The upper arm of a small indoor robot has two side links, and this is the one without a motor. Measured from the shoulder pivot along the link, the elbow pivot is at 80 mm. At the shoulder an M3 screw passes through the link into a fixed wall. At the elbow an M3 screw comes in through the forearm, and nothing may stand out on the far side. The wall and the forearm leave 3.6 mm between them for the link. A web that joins the two links has tabs 7 mm long and 3 mm thick at 26 and 65 mm, and an M3 screw at 49.5 mm. When the link points 10 degrees down, a fixed edge lies 8.5 mm below its centre line. If the elbow motor stalls, 12 N runs along the link. 500 are needed each year.

A 3 mm sheet in the 3.6 mm gap leaves 0.3 mm to each neighbour. That rules out nuts, so the shoulder hole is drilled 3.1 mm to turn on its screw, and the elbow hole is tapped M3 to hold its screw flush.

Cast acrylic takes that thread if it is tapped. The outline, two slots and screw hole are laser-cut, and the pivots are drilled in a jig afterwards, so that they are round and correctly spaced.

The link is 11.8 mm wide. This leaves 4.25 mm of acrylic on each side of the 3.3 mm web slots and keeps its lower edge 2.6 mm off the fixed edge. The stress from 12 N is small: 12 / (8.5 × 3) = 0.5 MPa. At the shoulder the end grows to a hub of 6.5 mm radius, which gives a 5 mm ring round the running hole.

The part in OpenSCAD (millimetres):

```openscad
// Right link.

$fn = 96;

T = 3;  // cast acrylic
FIT = 0.3;  // play of a tab in its slot: the sheet varies by 0.24
// M3 passes a cut hole, and turns in a drilled one
CLEAR = 3.3;
PIVOT = 3.1;
M3 = 3;
LINK = 80;
UPPER_W = 11.8;
HUB_R = 6.5;
WEB_TABS = [26, 65];
WEB_TAB_L = 7;
RIGHT_SCREW = 49.5;

module hole(d, x) {
    translate([x, 0])
        circle(d = d);
}

module windows(length, width, xs) {
    for (x = xs)
        translate([x, 0])
            square([length, width], center = true);
}

// A strip along x between two round ends.
module bar(start, end, width) {
    hull()
        for (x = [start, end])
            translate([x, 0])
                circle(d = width);
}

module upper_link(screw_at) {
    difference() {
        union() {
            bar(0, LINK, UPPER_W);
            circle(HUB_R);
        }
        windows(WEB_TAB_L + FIT, T + FIT, WEB_TABS);
        hole(CLEAR, screw_at);
    }
}

linear_extrude(T)
    difference() {
        upper_link(RIGHT_SCREW);
        hole(M3, LINK);
        hole(PIVOT, 0);
    }
```
